To empty a robotic pool cleaner, the owner lifts its filter basket out by this part, which otherwise lies folded to either side under the closed lid. Its pivot axis runs fore and aft through 3.3 mm holes in the basket's upright rim, whose outer faces are 50.4 mm from the middle at the pivots and 90.4 mm at the sides; from that axis the rim's top is 11 mm up, the lid's underside 12.5 mm up, the rim's flange 9.5 mm down, and a rest on each side, 93.5 mm out, ends 6 mm down. The pivots are bought 3 × 8 mm stainless pins, the basket with wet leaves pulls with 20 N, and 60,000 are needed a year for use in pool water and sun.

This is a hoop that must carry 20 N and fold into a 22 mm gap between flange and lid. I mould it in PP, which pool water doesn't harm. Sun makes plain PP brittle, so the grade must be UV-stabilised.

The section is 12 mm deep and 4 mm thick. Folded, its lower edge lands on the rests and its upper edge stays 6.5 mm under the lid. The arms clear the rim by 0.6 mm and the crossbar by 3.6 mm. The hoop reaches 98 mm, which leaves 83 mm over the rim for a hand.

Upright, the crossbar bends across its thin side. Over 106 mm, 20 N in the middle gives 530 N mm on 12 × 4²/6 = 32 mm³, or 17 MPa, about half of what PP bears.

The ends are rounded at 6 mm about the pivot, so they swing clear of the flange. Their holes are 2.92 mm: the pins press in here and turn in the rim.

The part in build123d (millimetres):

```python
"""Bail, drawn folded toward +x. Its pivot axis runs along y at x = 0 and z = 184, as z is the height over the pool's floor."""

import math
from build123d import *

ADD, CUT, KEEP = Mode.ADD, Mode.SUBTRACT, Mode.INTERSECT
AHEAD = (0, 1, 0)
DRAFT = 0.6
PIN_PRESS = 2.92
RIM_MOUTH = (176, 96)
BAIL_Z, BAIL_REACH, BAIL = 184, 98, (12, 4)


def level(z):
    return Plane.XY.offset(z)


def facing(y):
    """Sketch plane in x and z, which looks along -y."""
    return Plane.XZ.offset(-y)


def lean(length, draft=DRAFT):
    return abs(length) * math.tan(math.radians(draft))


def outline(corners, grow=0):
    """A closed wire through corners (u, v) or (u, v, radius), grown outward."""
    spots = [Vector(*c[:2]) for c in corners]
    turn = math.copysign(1, sum(a.cross(b).Z for a, b in zip(spots, spots[1:] + spots[:1])))
    ends = []
    for k, spot in enumerate(spots):
        a, b = (spot - spots[k - 1]).normalized(), (spots[(k + 1) % len(spots)] - spot).normalized()
        spot += Vector(a.Y + b.Y, -a.X - b.X) * (turn * grow / (1 + a.dot(b)))
        if len(corners[k]) < 3 or not corners[k][2]:
            ends.append((spot,))
            continue
        radius = max(corners[k][2] + grow * turn * math.copysign(1, a.cross(b).Z), 0.3)
        half = math.acos(a.dot(b)) / 2
        ends.append((spot - a * radius * math.tan(half), spot + (b - a).normalized() * radius * (1 / math.cos(half) - 1), spot + b * radius * math.tan(half)))
    edges = []
    for here, there in zip(ends, ends[1:] + ends[:1]):
        if len(here) == 3:
            edges.append(Edge.make_three_point_arc(*here))
        if (there[0] - here[-1]).length > 1e-5:
            edges.append(Edge.make_line(here[-1], there[0]))
    return Wire(edges)


def prism(plane, corners, length, draft=0, grow=0):
    """An outline drawn along the plane's normal (against it, if length is negative), which narrows by the draft."""
    start = plane * outline(corners, grow)
    if not draft:
        return Solid.extrude(Face(start), plane.z_dir * length)
    return Solid.make_loft([start, plane.offset(length) * outline(corners, grow - lean(length, draft))], ruled=True)


def rod(at, way, length, d, draft=0):
    plane = Plane(at, z_dir=way)
    return Solid.make_cone(d / 2, d / 2 - lean(length, draft), length, plane) if draft else Solid.make_cylinder(d / 2, length, plane)


def pad(plane, corners, length, draft=0, grow=0, mode=ADD):
    add(prism(plane, corners, length, draft, grow), mode=mode)


def pocket(plane, corners, length, draft=0, grow=0):
    pad(plane, corners, length, draft, grow, CUT)


def boss(spots, way, length, d, draft=DRAFT, mode=ADD):
    add([rod(at, way, length, d, draft) for at in spots], mode=mode)


def hole(spots, way, length, d, draft=0):
    boss(spots, way, length, d, draft, CUT)


deep, thick = BAIL
inner = RIM_MOUTH[1] / 2 + 3
hoop = [(-20, -inner), (BAIL_REACH - thick, -inner, 6), (BAIL_REACH - thick, inner, 6), (-20, inner)]
with BuildPart() as bail:
    pad(level(BAIL_Z - deep / 2), hoop, deep, DRAFT, thick)
    pocket(level(BAIL_Z - deep / 2), hoop, deep, -DRAFT)
    pad(facing(70), [(-deep / 2, BAIL_Z - deep / 2, deep / 2), (120, BAIL_Z - deep / 2), (120, BAIL_Z + deep / 2), (-deep / 2, BAIL_Z + deep / 2, deep / 2)], 140, mode=KEEP)
    hole([(0, -70, BAIL_Z)], AHEAD, 140, PIN_PRESS)

result = bail.part
```
